On a tablet press, an eccentric shaft behind the front panel swings 45° each way to set the tablet's thickness. One piece must show that angle at the panel and also let the shaft's bearings be greased from outside. From the shaft's end face, which has an M10 × 1 thread 12 mm deep, it is 82.5 mm to the outer face of a fixed dial. The way out is a 14 mm hole in the dial and a 15 mm hole in the panel behind it. The scale's marks begin 31 mm from the axis. A standard M10 × 1 grease nipple with a 6 mm thread goes in at the front. The piece carries no load beyond grease pressure, and 40 a year are wanted.

Pointer and grease way turn about the same axis, so a single hollow spindle serves for both. It is turned from 303 stainless, which machines well and stays clean on the panel.

An M10 × 1 stub screws into the eccentric's end. The 13 mm stem has 0.5 mm of room all round in the dial's hole, so it swings freely. A 6 mm bore carries the grease right through.

The head is 32 mm across and 10 mm thick, and stands 1 mm clear of the dial. It holds the nipple's thread, 9 mm deep: in the 13 mm stem that thread would leave only 1.5 mm of wall. A milled line, 0.8 mm wide and 7 mm long, runs out to the head's rim and points at the scale. Milled beforehand, it could stand up to 180° off, because the head stops turning wherever the stub's shoulder tightens on the shaft. So the line is milled last. The spindle is first screwed tight into its own shaft, with a strap wrench round the head, the shaft is set to mid-swing, and the head is marked in line with the scale's middle mark. The line is milled there, and the spindle goes back into the same shaft, still at mid-swing, and is tightened until the line meets the middle mark again. A spare has to be marked in the same way.

CAD program (OpenSCAD, mm):

```openscad
// Dial spindle. Brings the front lower eccentric's setting and its grease way out to the dial.

$fn = 96;

HALF_D = 450;
PLATE = 3.04;
BOX_OUT = 332;
GREASE_WAY = 6;
SEAT_END = BOX_OUT + 38.5;

face = HALF_D + PLATE + 1 - SEAT_END;
start = -9;
end = face + 10;
edge = 0.8;
eps = 0.01;

// The step of a thread's run-out groove, DIN 76.
function relief(d, pitch) = d - 1.5 * pitch;

// The shaft along z, with its grease way and chamfered ends.
module spindle() {
    h = GREASE_WAY / 2;
    groove = relief(10, 1) / 2;
    rotate_extrude()
        polygon([
            [5 - edge, start], [5, start + edge], [5, -2],
            [groove, -2], [groove, 0],
            [6.5, 0], [6.5, face],
            [16, face], [16, end - edge], [16 - edge, end],
            [h + edge, end], [h, end - edge],
            [h, start + edge], [h + edge, start]
        ]);
}

difference() {
    spindle();
    translate([0, 0, face + 1])
        cylinder(d = 10, h = 9 + eps);  // M10 x 1
    translate([-0.4, -16 - eps, end - 0.4])
        cube([0.8, 7 + eps, 0.4 + eps]);  // pointer line, milled last, where it was marked in its own shaft at mid-swing
}
```
